When something blocks a toy loader's arms, this pinion must let go of the wheel that drives it, ratchet, and catch again, in both directions. It turns and slides on the wheel's sleeve, which is 4.65 mm across at the wheel's face and tapers by 0.6° a side away from it. The wheel's face is the datum and will be formed to match this part. A spring pushes the pinion against it with 12 N, from a seat 7 mm below the face. The pinion drives a 48-tooth sector of module 0.8, shifted by -0.35, at 24 mm centre distance, with teeth from 2.4 to 6.8 mm below the face. A full bucket needs 0.03 N m here; release should come near 0.08 N m, and may reach 0.19 N m with poor grease. The motor could push 0.23 N m. Indoor use; 60,000 a year.

Release has to fall between 0.03 and 0.23 N m, and friction can't be fixed closely, so the ramps decide. I put six radial dogs on the face, 0.6 mm high, with both flanks at 25° to it. Steeper flanks could lock, because the loaded pinion must also slide in its mesh and on the sleeve. Equal flanks make it ratchet both ways.

The dogs reach from 3.9 to 6.2 mm radius, on a 13 mm flange 1.4 mm thick. The centre distance sets 12 teeth, shifted by +0.35, which avoids undercut and leaves about 1.6 mm of wall round the bore. The teeth run from 1.4 to 7 mm below the face. When the dogs climb 0.6 mm, the teeth still cover the sector's full width.

Greased acetal slides well on the sleeve, with 0.2 mm of play at the mouth. The mould parts at the flange's face, with the dogs on one side and the teeth on the other.

CAD program (FreeCAD, mm):

```python
"""Clutch pinion. The wheel's face, the datum, lies at z = 4, with the wheel above it."""

import math
import FreeCAD as App
import Part
from FreeCAD import Vector

RIB_DRAFT = 0.6
PLAY = 0.2  # running fits between mouldings
LEAD_IN = 0.3
PRESSURE = 20
SHIFT = 0.35
BACKLASH = 0.12
CLUTCH_TEETH = 12
COARSE = 0.8
CLUTCH_WHEEL_S = (4, 7)
DOG_S = 2.6
CLUTCH_PINION_S = -3
DOGS = 6
DOG_H = 0.6
DOG_CREST = 0.6
DOG_RAMP = 25
DOG_R = (3.9, 6.2)
SLEEVE_D = 4.65

DOWN = Vector(0, 0, -1)


def polar(radius, angle):
    return Vector(radius * math.cos(math.radians(angle)), radius * math.sin(math.radians(angle)), 0)


def tan(angle):
    return math.tan(math.radians(angle))


def gear(teeth, module, shift):
    """A face of involute teeth, one of them on +x."""
    pressure, pitch = math.radians(PRESSURE), teeth * module / 2
    base, root, tip = pitch * math.cos(pressure), pitch - module * (1.25 - shift), pitch + module * (shift + 0.85)

    def flank(radius, tooth, hand):
        roll = math.acos(min(base / radius, 1))
        half = (math.pi / 2 + 2 * shift * math.tan(pressure) - BACKLASH / 2 / module) / teeth + math.tan(pressure) - pressure - math.tan(roll) + roll
        return polar(radius, tooth * 360 / teeth + hand * math.degrees(half))

    edges = []
    for tooth in range(teeth):
        rise = [flank(r, tooth, -1) for r in (root, base, (base + tip) / 2, tip)]
        fall = [flank(r, tooth, 1) for r in (tip, (base + tip) / 2, base, root)]
        edges += [
            Part.LineSegment(rise[0], rise[1]).toShape(),
            Part.Arc(*rise[1:]).toShape(),
            Part.LineSegment(rise[3], fall[0]).toShape(),
            Part.Arc(*fall[:3]).toShape(),
            Part.LineSegment(fall[2], fall[3]).toShape(),
            Part.LineSegment(fall[3], flank(root, (tooth + 1) % teeth, -1)).toShape(),
        ]
    return Part.Face(Part.Wire(edges))


def dogs(radii, height):
    """Radial ridges that stand in a ring on the clutch's joint face."""
    base, root = CLUTCH_WHEEL_S[0], DOG_CREST / 2 + DOG_H / tan(DOG_RAMP)
    crest = root - height / tan(DOG_RAMP)
    start = radii[0] - 0.5
    corners = [(-root, base), (root, base), (crest, base + height), (-crest, base + height), (-root, base)]
    profile = Part.Face(Part.makePolygon([Vector(start, y, z) for y, z in corners]))
    ridge = profile.extrude(Vector(radii[1] + 0.5 - start, 0, 0))
    ring = Part.makeCylinder(radii[1], height, Vector(0, 0, base)).cut(
        Part.makeCylinder(radii[0], height, Vector(0, 0, base)))
    ridge = ridge.common(ring)
    return [ridge.rotated(Vector(0, 0, 0), Vector(0, 0, 1), i * 360 / DOGS) for i in range(DOGS)]


pinion = gear(CLUTCH_TEETH, COARSE, SHIFT).extrude(Vector(0, 0, DOG_S - CLUTCH_PINION_S))
pinion.translate(Vector(0, 0, CLUTCH_PINION_S))
wheel = Part.makeCylinder(DOG_R[1] + 0.3, CLUTCH_WHEEL_S[0] - DOG_S, Vector(0, 0, DOG_S))
pinion = pinion.multiFuse([wheel] + dogs(DOG_R, DOG_H)).removeSplitter()

mouth = Vector(0, 0, CLUTCH_WHEEL_S[0])
bore_r = (SLEEVE_D + PLAY) / 2
depth = CLUTCH_WHEEL_S[0] - CLUTCH_PINION_S
pinion = pinion.cut(Part.makeCone(bore_r, bore_r - depth * tan(RIB_DRAFT), depth, mouth, DOWN))
pinion = pinion.cut(Part.makeCone(bore_r + LEAD_IN, bore_r - LEAD_IN / 2, 1.5 * LEAD_IN, mouth, DOWN))

result = pinion.removeSplitter()
Part.show(result)
```
